This grip covers one steel handle of a one-handed bolt cutter and carries the catch that keeps the tool shut; from the handle's pivot, x runs back and y outward. It is pushed on from the rear over a channel 8.2 mm thick with its back at y = 21.8 and bends of 3.6 mm outside radius, which ends at x = 104 and whose inner edge rises from y = 8.6 at x = 36.5 by 3.5° with 0.4 mm barbs, and it must pass a stop, 8.7 mm wide, that reaches in to y = 5.4 at x = 27 to 34. A latch loop of 1.5 mm wire, 11.3 mm wide inside, drops its crossbar at (123.6, 13.4) from the outer side; the hand squeezes with 400 N through a soft pad, 1.2 mm thick, to be moulded round the back, the grip may reach 10 mm from the middle plane and y = 38, and 100,000 are needed a year.

It must stay on the channel by its own grip, so I mould a closed sleeve in PP that can't spread open. Three ribs, 2 mm wide, pinch the channel's flanks and back by 0.1 mm, and the barbs bite 0.25 mm into the inner wall. A step in the pocket meets the channel's end and sets the position.

The mould parts in the middle plane, with 1.5° of draft. One slide forms the pocket and pulls out at the front; the pocket widens that way by 0.55° except at the ribs, which stay parallel to grip evenly. A window at the front lets the stop pass.

A finger guard rises to y = 33.8 and is 16 mm thick. It and the hook are cored out from below, as they would be too thick to mould well. A recess takes the pad.

The hook is 8 mm thick, to enter the loop, with a 2.2 mm round notch for the crossbar.

CAD program (FreeCAD, mm):

```python
"""Hook grip."""

from math import cos, radians, tan

import FreeCAD as App
import Part
from FreeCAD import Vector

JAW_T = 4
SHEET, BEND_R = 2, 1.6
GAP = JAW_T + 0.2  # inside the channel
WALL_Z = GAP / 2 + SHEET
BACK = 21.8
SHANK_START, SHANK_END, SHANK_EDGE, SHANK_RAKE = 36.5, 104, 8.6, 3.5  # inside the grip
BARB_H, BARB_BITE = 0.4, 0.25
DRAFT, CORE_DRAFT, INNER_R = 1.5, 1, 1
GRIP = [((30, 7.4), (24.8, 30), 6.6, 6.6, 1.6),
        ((31, 7.4), (25.4, 32.4), 7.6, 7.5, 2.2),
        ((33, 7.4), (28, 33.8), 8, 7.8, 2.6),
        ((35.5, 7.4), (31, 32), 7.8, 7.8, 3),
        ((38, 7.5), (32.7, 27.8), 7.5, 7.6, 3.5),
        ((41.5, 7.6), (36, 25.3), 7.2, 7.4, 4.2),
        ((47, 7.8), (44, 25), 6.8, 7.4, 5.2),
        ((56, 8.2), (55, 24.9), 6.5, 7.7, 6),
        ((72, 9), (72, 24.7), 6.4, 7.8, 6.2),
        ((90, 10), (90, 24.4), 6.4, 7.7, 6.2),
        ((103, 10.5), (105, 24), 6.4, 7.5, 6.2),
        ((110, 10.4), (113.5, 23), 6.3, 7.1, 5.8),
        ((114, 10), (119, 20.6), 6.3, 6.7, 4.6),
        ((116, 9.5), (121.7, 17.2), 6.2, 6.3, 3.5)]
COLLAR = [(26, 7.6, 1.2), (33, 7.6, 0), (26.5, 28.5, 0), (24.5, 25.6, 2), (21.2, 25.6, 1.5)]
COLLAR_H, COLLAR_R = 6.3, 0.9
WINDOW_END, WINDOW_H = 36.5, 4.5  # lets the grip pass the stop
POCKET_START, POCKET_END = 12, 117  # runs on past a shoulder for the shank's end, to core out the grip
POCKET_DRAFT, POCKET_END_BACK, POCKET_END_INSET = 0.55, 19, 1.6
RIB_Y, RIB_W, GRIP_FIT = 15.5, 2, 0.1  # ribs pinch the shank's flanks and back by this from collar to end
PAD = [(42, 30, 0), (48.5, 12.6, 11), (80, 13.3, 200), (108.5, 16, 9), (114, 30, 0)]
PAD_T = 1.2
HOOK_H, NOTCH, NOTCH_D = 4, (123.6, 13.4), 2.2
HOOK = [(114.2, 11.2, 0), (124.4, 2.3, 0.7), (126.4, 14.1, 0.7), (122, 13.5, 0), (119, 17, 0)]
END_R = 0.5  # round the hook
GUARD_CORE = ([(28.3, 23.7, 0.8), (31.8, 23.7, 0.8), (28.8, 30.8, 0.6), (27.2, 30.8, 0.6)], 4)
HOOK_CORE = ([(118.5, 10.8, 0.6), (123, 7, 0.6), (123.7, 10.8, 0.6)], 1.5)
HOOK_CORING = (-1, [GUARD_CORE, HOOK_CORE])
MIDDLE = max(row[2] for row in GRIP)  # the tool lies on its guards and its centre rivet


def outline(corners, grow=0):
    """The wire round a counterclockwise list of corners, with its sides moved outwards by grow."""
    points = [Vector(x, y, 0) for x, y, _ in corners]
    count = len(points)
    bends = []
    for k, (_, _, radius) in enumerate(corners):
        before = (points[k] - points[k - 1]).normalize()
        after = (points[(k + 1) % count] - points[k]).normalize()
        sine = before.cross(after).z  # negative at a hollow corner
        point = points[k] + (before - after) * (grow / sine)
        if radius:
            radius += grow if sine > 0 else -grow
            half = before.getAngle(after) / 2
            reach = radius * tan(half)
            middle = point + (after - before).normalize() * (radius / cos(half) - radius)
            bends.append((point - before * reach, middle, point + after * reach))
        else:
            bends.append((point,))
    edges = []
    for k, bend in enumerate(bends):
        if len(bend) == 3:
            edges.append(Part.Arc(*bend).toShape())
        edges.append(Part.LineSegment(bend[-1], bends[(k + 1) % count][0]).toShape())
    return Part.Wire(edges)


def loft(wires):
    """A smooth solid through wires."""
    return Part.makeLoft(wires, True, False, False, 8)


def drafted(corners, height, taper):
    """An outline extruded along z, narrowing by taper and keeping its sharp corners."""
    far = outline(corners, -abs(height) * tan(radians(taper)))
    far.translate(Vector(0, 0, height))
    return loft([outline(corners), far])


def across_x(x):
    """The place of a section across x."""
    return App.Placement(Vector(x, 0, 0),
                         App.Rotation(Vector(0, 1, 0), Vector(0, 0, 1), Vector(1, 0, 0)))


def channel_section(x, inset, back):
    """The channel across x, filled in from its back to y = 0, and smaller by inset."""
    y, z, r = back - inset, WALL_Z - inset, BEND_R + SHEET - inset
    section = outline([(0, -z, 0), (y, -z, r), (y, z, r), (0, z, 0)])
    section.Placement = across_x(x)
    return section


def shank_edge(x):
    return SHANK_EDGE + (x - SHANK_START) * tan(radians(SHANK_RAKE))


def grip_half(skin=0):
    """The upper half of a grip's body, or what lies a skin's depth under its top and back."""
    sections, lean = [], tan(radians(DRAFT))
    for k, (inner, outer, inner_h, outer_h, r) in enumerate(GRIP):
        across = Vector(*outer) - Vector(*inner)
        w, a, b = across.Length - skin, inner_h - skin, outer_h - skin
        angle = {0: DRAFT, len(GRIP) - 1: -DRAFT}.get(k, 0)  # draft on both end faces
        section = outline([(0, 0, 0), (w, 0, 0), (w - b * lean, b, r - skin), (a * lean, a, INNER_R)])
        upright = App.Rotation(Vector(1, 0, 0), 90 + angle)
        section.Placement = App.Placement(Vector(*inner), App.Rotation(Vector(1, 0, 0), across) * upright)
        sections.append(section)
    return loft(sections)


def pad_recess():
    """What the pad takes out of a grip's upper half."""
    return drafted(PAD, MIDDLE, -DRAFT).cut(grip_half(PAD_T))


def pocket():
    """The room in a grip for the handle's shank, and the window for the stop."""
    def channel(*rows):
        return loft([channel_section(x, inset, back) for x, inset, back in rows])

    flare = (SHANK_END - POCKET_START) * tan(radians(POCKET_DRAFT))
    room = channel((POCKET_START, GRIP_FIT / 2 - flare, BACK), (SHANK_END, GRIP_FIT / 2, BACK))
    for width, height in ((RIB_W, 2 * MIDDLE), (2 * MIDDLE, RIB_W)):
        room = room.cut(Part.makeBox(SHANK_END, width, height, Vector(0, RIB_Y - width / 2, -height / 2)))
    room = room.fuse(channel((POCKET_START, GRIP_FIT, BACK), (SHANK_END, GRIP_FIT, BACK)))
    room = room.fuse(channel((SHANK_END, SHEET / 4, BACK - SHEET),
                             (POCKET_END, POCKET_END_INSET, POCKET_END_BACK)))

    # the floor follows the shank's edge
    end = POCKET_END + 1
    below = [(0, -1), (end, -1),
             (end, shank_edge(end) - BARB_H + BARB_BITE), (0, shank_edge(0) - BARB_H + BARB_BITE), (0, -1)]
    floor = Part.Face(Part.makePolygon([Vector(x, y, -MIDDLE) for x, y in below]))
    room = room.cut(floor.extrude(Vector(0, 0, 2 * MIDDLE))).removeSplitter()

    top = SHANK_EDGE + 0.2
    window = drafted([(0, -WINDOW_H, 0), (top, -WINDOW_H, 0), (top, WINDOW_H, 0), (0, WINDOW_H, 0)],
                     POCKET_START - WINDOW_END, -POCKET_DRAFT)
    window.Placement = across_x(WINDOW_END)
    return room.fuse(window)


def boss(corners, height, radius):
    """A flat moulded shape on the parting plane, with draft and a rounded top edge."""
    solid = drafted(corners, height, DRAFT)
    top = max(solid.Faces, key=lambda face: face.CenterOfMass.z)
    return solid.makeFillet(radius, top.Edges)


def hook():
    """The upper half of the grip's rear end, notched for the latch's crossbar."""
    notch = Part.makeCone(NOTCH_D / 2, NOTCH_D / 2 + HOOK_H * tan(radians(DRAFT)), HOOK_H,
                          Vector(*NOTCH), Vector(0, 0, 1))
    notch = notch.rotated(Vector(*NOTCH), Vector(0, 0, 1), 90)  # seam on the notch's open side
    return boss(HOOK, HOOK_H, END_R).cut(notch)


def grip_outside(end):
    """The upper half of a grip's collar, body and end, solid and with the pad's recess filled."""
    return grip_half().fuse(boss(COLLAR, COLLAR_H, COLLAR_R)).fuse(end)


def core_outs(down, cores):
    """Blind pockets in a grip's thick places, from the underside (z has the sign of down)."""
    return [drafted(corners, down * (MIDDLE + floor), -CORE_DRAFT).translated(Vector(0, 0, -down * floor))
            for corners, floor in cores]


body = grip_outside(hook()).cut(pad_recess())
body = body.fuse(body.mirror(Vector(0, 0, 0), Vector(0, 0, 1)))
for room in [pocket(), *core_outs(*HOOK_CORING)]:
    body = body.cut(room)

result = body
Part.show(result)
```
